The lower column of a service robot needs a front cover. Behind it run the leads, so students will take it off often: by hand, with no tools, and with no fixings to be seen from the front.

- Datum: the foot of the cover's outer face. The face leans back 5° and is 448 mm long up the slope.
- The rear cover is already there. Its side walls are 234 mm apart inside and come forward to this face.
- Two uprights stand inside, 230 mm over their outer sides. Their front is vertical, 42 mm behind the datum. At the foot of each, a corner bracket stands 28 mm forward of that front and reaches 25 mm above the datum.
- It bears only its own weight and a leaning hand.
- Black, for dry rooms.
- Two a year, so no mould.

Two covers a year suit sheet: 2 mm black ABS, routed and folded hot over a form. A laser would melt its edges and draw poisonous fumes from it.

The face is 233 mm wide, which leaves 0.5 mm to each wall of the rear cover. A wing is folded back at each side, 150 mm long and 24 mm deep. The wings are 230 mm apart outside, so each has 2 mm to the rear cover's wall, room for hook-and-loop pads. The cover pulls off forward, and no fixing shows.

Its edges give no hold: the face lies flush with the rear cover's walls, and no gap round it takes a finger. So it has a finger hole of 25 mm with rounded edges, in the middle of its width and 111 mm up the slope, midway along the wings. A pull there bows the face, and so peels the pads off the walls.

The lean decides where the wings go. They run from 36 to 186 mm up the slope. At their top the face has come back 16 mm, and the wing takes 24 mm more, which leaves 2 mm to the uprights. Further up they would strike. Their lower ends clear the corner brackets by nearly 9 mm.

The sheet is cut away for 4 mm beyond each end of a fold, so the bend doesn't tear into the face.

The model, in FreeCAD:

```python
"""Lower front cover. Its two wings tuck into the rear cover, ahead of the uprights.

It lies on its outer face, z = 0. The origin is the middle of its foot, and x runs up the slope.
"""

import math
import FreeCAD as App
import Part
from FreeCAD import Vector

SHEET = 2  # brackets and covers; the inner bend radius equals it
PROFILE = 30
TAPE_T = 2
UPRIGHT_Y = 100
COLUMN_W = 2 * UPRIGHT_Y + PROFILE
SEAM_Z = 1045
SKIRT_Z, SKIRT_SLOPE = 598, 5  # foot of the lower covers, and their slope in degrees
SKIRT_WING, SKIRT_WING_DEPTH = (36, 186), 24  # the front cover's wings, counted up its slope
PULL_D, PULL_ROUND = 25, 0.8  # finger hole, and the radius of its edges


def trough(x0, x1, width, z0, z1, radius):
    """A block along x, centred on y = 0, with its two lower long edges rounded."""
    block = Part.makeBox(x1 - x0, width, z1 - z0, Vector(x0, -width / 2, z0))
    lower = [e for e in block.Edges if e.BoundBox.ZMax < z0 + 0.01 and e.BoundBox.YLength < 0.01]
    return block.makeFillet(radius, lower)


def channel(inside, low, high, depth, t=SHEET, radius=SHEET):
    """A U along x, from low to high: its web lies on z = 0, its legs rise at both sides to depth."""
    outer = trough(low, high, inside + 2 * t, 0, depth, radius + t)
    return outer.cut(trough(low - 1, high + 1, inside, t, depth + 1, radius))


COVER_W = COLUMN_W + 2 * TAPE_T  # inside
SKIRT_LENGTH = (SEAM_Z - 1 - SKIRT_Z) / math.cos(math.radians(SKIRT_SLOPE))

(low, high), wide, waist, relief = SKIRT_WING, COVER_W / 2 - 0.5, COLUMN_W / 2 - 2 * SHEET, 2 * SHEET
wings = channel(COLUMN_W - 2 * SHEET, low, high, SKIRT_WING_DEPTH)

edge = [(0, wide), (low - relief, wide), (low - relief, waist), (high + relief, waist), (high + relief, wide), (SKIRT_LENGTH, wide)]
points = [Vector(x, -y, 0) for x, y in edge] + [Vector(x, y, 0) for x, y in edge[::-1]]
face = Part.Face(Part.makePolygon(points + points[:1])).extrude(Vector(0, 0, SHEET))
corners = [e for e in face.Edges if e.BoundBox.ZLength > SHEET / 2 and abs(abs(e.CenterOfMass.y) - wide) < 0.01]
face = face.makeFillet(2, corners)

cover = face.fuse(wings).removeSplitter()
# midway along the wings, so a pull bows the face and peels the pads
cover = cover.cut(Part.makeCylinder(PULL_D / 2, SHEET + 2, Vector((low + high) / 2, 0, -1)))
rims = [e for e in cover.Edges if isinstance(e.Curve, Part.Circle) and abs(2 * e.Curve.Radius - PULL_D) < 0.01]
cover = cover.makeFillet(PULL_ROUND, rims)

result = cover
Part.show(result)
```
